Design the bearing block that hangs under a router's gantry and runs on a 12 mm guide rod; there is one at each side, 4,000 a year. Take the rod's axis at the block's mid-length as datum. The gantry's flat plate lies 15 mm above, with M4 threads 15.5 mm to each side and 25 mm fore and aft. On one side of the machine it also has two 4 mm pins standing 8 mm down, at diagonally opposite points 15.5 mm across and 34.5 mm along, at the front left and the rear right. Two ball bushings, 21 mm across and 30 mm long, must sit in line and as far apart as possible within the plate's 85 mm. The block carries 65 N downward and a yaw moment of 1.05 N m. At the ends of travel, fixed brackets come under the plate's outer 5 mm and reach up to 14 mm below the axis.

Two bushings on one rod must share a single axis, so they share one bore. The block is a 6063-T6 extrusion, 42 x 28 mm, sawn to 81 mm. Its hole is extruded undersize and then bored to 21.01 mm.

Circlips in grooves 1.5 mm from each end keep the bushings in the bore, and a separate spacer tube between them, 20 mm across and 15.4 mm long, keeps them from sliding together. Their centres end up 45.8 mm apart. The yaw moment then loads each with 1,045 / 45.8 = 23 N.

The underside is 13 mm below the axis, 1 mm clear of the brackets. That leaves 2.5 mm of wall under the bore and 2 mm under the grooves.

Four 4.5 mm holes run right through for long M4 screws from below, with 2.75 mm of metal between hole and bore. The screws' heads hang below the block, but 12 mm in from its ends, so they miss the brackets. Two dowel holes in the top are reamed to 4.03 mm, a slip fit on the pins, and are 9 mm deep. Every block has them, so one part serves both sides; where there are no pins, the rod sets the block's place.

The model, in CadQuery:

```python
"""Y block. One bore for both bushings of a rod."""

import cadquery as cq

CLEAR = {3: 3.4, 4: 4.5, 5: 5.5, 6: 6.6}
LEAD_IN = 0.4
DOWEL_D = 4
DOWEL_DEPTH = 9
DOWEL_SLIP = DOWEL_D + 0.03
BUSH_D = 21
BUSH_SEAT = BUSH_D + 0.01
GROOVE_D = 22
GROOVE_W = 1.1
GROOVE_LIP = 1.5
BUSH_SUNK = GROOVE_LIP + GROOVE_W
Y_AXIS_Z = 31
TIE_Z = 46
BLOCK_W = 42
BLOCK_H = 28
BLOCK_L = 81
BLOCK_HOLES, BLOCK_DOWELS = [(x, y) for x in (-15.5, 15.5) for y in (-25, 25)], [(side * 15.5, side * 34.5) for side in (-1, 1)]
BLOCK_AXIS = TIE_Z - Y_AXIS_Z


def dowel_holes(body, points):
    """Blind and reamed, with its deeper pilot hole."""
    return (
        body.faces(">Z").workplane(origin=(0, 0, BLOCK_AXIS))
        .pushPoints(points)
        .cskHole(DOWEL_SLIP, DOWEL_SLIP + 2 * LEAD_IN, 90, DOWEL_DEPTH)
        .faces(">Z").workplane(origin=(0, 0, BLOCK_AXIS))
        .pushPoints(points)
        .hole(DOWEL_D - 0.2, DOWEL_DEPTH + 1)
    )


def circlip_mouth():
    """The end of a bushings' bore, with the groove for its circlip."""
    end = BLOCK_L / 2
    return [
        (BUSH_SEAT / 2, end - BUSH_SUNK),
        (GROOVE_D / 2, end - BUSH_SUNK),
        (GROOVE_D / 2, end - GROOVE_LIP),
        (BUSH_SEAT / 2, end - GROOVE_LIP),
        (BUSH_SEAT / 2, end - LEAD_IN),
        (BUSH_SEAT / 2 + LEAD_IN, end),
    ]


mouth = circlip_mouth()
bush_bore = (
    cq.Workplane("XY")
    .polyline(
        [(0, -BLOCK_L / 2)]
        + [(r, -y) for r, y in reversed(mouth)]
        + mouth
        + [(0, BLOCK_L / 2)]
    )
    .close()
    .revolve(360, (0, 0, 0), (0, 1, 0))
)

block = (
    cq.Workplane("XZ")
    .center(0, BLOCK_AXIS - BLOCK_H / 2)
    .rect(BLOCK_W, BLOCK_H)
    .extrude(BLOCK_L / 2, both=True)
    .edges("|Y")
    .chamfer(1)
    .cut(bush_bore)
    .faces(">Z").workplane(origin=(0, 0, BLOCK_AXIS))
    .pushPoints(BLOCK_HOLES)
    .hole(CLEAR[4])
)
block = dowel_holes(block, BLOCK_DOWELS)

result = block
```
